- The turning foot of a hose mast, through which the water also flows.
- Datum: the top face of the upper bush's flange; plus is up.
- Bushes, 25 mm bore: 0 to -16.5 and -37.5 to -57.5.
- Below them a 15 mm seal bore runs from -59.2 to -78.5, for an O-ring 11 × 2.
- A cap keeps the mast down: its ceiling is at +5.3, 46 mm wide, with a 33 mm hole above. A washer 32.2 × 45 × 1 runs under it.
- Mast tube: 32 mm outside, 28 inside, its end at +11. It is bonded on, with two opposite M4 screws 15 mm above its end.
- Loads: 207 N m of bending at the datum from a snagged hose; water at 10 bar.
- Demineralised water, outdoors.
- 100 a year.

Bending governs. A 24.9 journal with an 8 mm water bore has a section modulus of 1,500 mm³, so 207 N m gives 138 MPa. Stainless 303 yields near 240, and it suits demineralised water.

The journal is 55 long and spans both bushes. A 14.6 nose below it carries the O-ring in an 11.7 groove. In the 15 mm bore that squeezes the 2 mm cord by 0.35. Journal and nose are turned in one chucking so that the seal runs true.

Water lifts the mast with 177 mm² × 1 MPa = 177 N. A 44 mm collar, 4 thick, takes this through the washer to the cap, with 0.3 mm of play.

A 32 mm neck passes the cap and forms the shoulder for the tube. The stub above is 27.8, which leaves 0.1 all round for the adhesive, and 50 long. Two blind M4 threads take the screws without breaking into the water.

CAD program (FreeCAD, mm):

```python
"""Mast spigot."""

import FreeCAD as App
import Part
from FreeCAD import Vector

BUSH_BORE = 25
SEAL_BORE = 15
SPIGOT_NOSE, SPIGOT_JOURNAL, SPIGOT_COLLAR_D, SPIGOT_COLLAR, SPIGOT_NECK, SPIGOT_STUB, WATER_BORE = 18, 55, 44, 4, 7, 50, 8
NOSE_GROOVE = (11.7, 2.8)  # floor and width for an O-ring 11 x 2
MAST_SCREW_AT = 15
MAST_D = 32
MAST_WALL = 2
MAST_TAP = (8, 6.8)  # M4: drilled and tapped depth
Y = Vector(0, 1, 0)
Z = Vector(0, 0, 1)


def half_section(*points):
    """Half section about z from (diameter, z) or (diameter, z, chamfer)."""
    corners, flat = [], [Vector(p[0] / 2, 0, p[1]) for p in points]
    for k, (point, here) in enumerate(zip(points, flat)):
        if len(point) == 3:
            corners += [here + (other - here).normalize() * point[2] for other in (flat[k - 1], flat[(k + 1) % len(flat)])]
        else:
            corners.append(here)
    return Part.Face(Part.makePolygon(corners + [corners[0]]))


def drilled(d, depth, at, along, tap=0, tap_depth=0):
    """A blind hole with its drill point, and its thread at the major diameter."""
    hole = Part.makeCylinder(d / 2, depth, at, along)
    hole = hole.fuse(Part.makeCone(d / 2, 0, 0.3 * d, at + along * depth, along))
    if tap:
        hole = hole.fuse(Part.makeCylinder(tap / 2, tap_depth, at, along))
    return hole


STUB_FIT = MAST_D - 2 * MAST_WALL - 0.2  # room for the epoxy that seals the stub in the tube


def seal_groove(d, groove, middle):
    floor, start, end = groove[0], middle - groove[1] / 2, middle + groove[1] / 2
    return half_section((floor, start), (d + 1, start), (d + 1, end), (floor, end)).revolve(Vector(), Z, 360)


SPIGOT_TIP, SPIGOT_SEAT = -SPIGOT_JOURNAL - SPIGOT_NOSE, SPIGOT_COLLAR + SPIGOT_NECK
NOSE_SEAL = SPIGOT_TIP + 6

top, nose, journal = SPIGOT_SEAT + SPIGOT_STUB, SEAL_BORE - 0.4, BUSH_BORE - 0.1
spigot = half_section(
    (WATER_BORE, SPIGOT_TIP), (nose, SPIGOT_TIP, 0.8), (nose, -SPIGOT_JOURNAL), (journal, -SPIGOT_JOURNAL, 1), (journal, 0), (SPIGOT_COLLAR_D, 0, 0.3),
    (SPIGOT_COLLAR_D, SPIGOT_COLLAR, 0.3), (MAST_D, SPIGOT_COLLAR), (MAST_D, SPIGOT_SEAT), (STUB_FIT, SPIGOT_SEAT), (STUB_FIT, top, 1), (WATER_BORE, top)
).revolve(Vector(), Z, 360)
spigot = spigot.cut(seal_groove(nose, NOSE_GROOVE, NOSE_SEAL))
for s in (-1, 1):
    spigot = spigot.cut(drilled(3.3, MAST_TAP[0], Vector(0, s * STUB_FIT / 2, SPIGOT_SEAT + MAST_SCREW_AT), Y * -s, 4, MAST_TAP[1]))

result = spigot.removeSplitter()
Part.show(result)
```
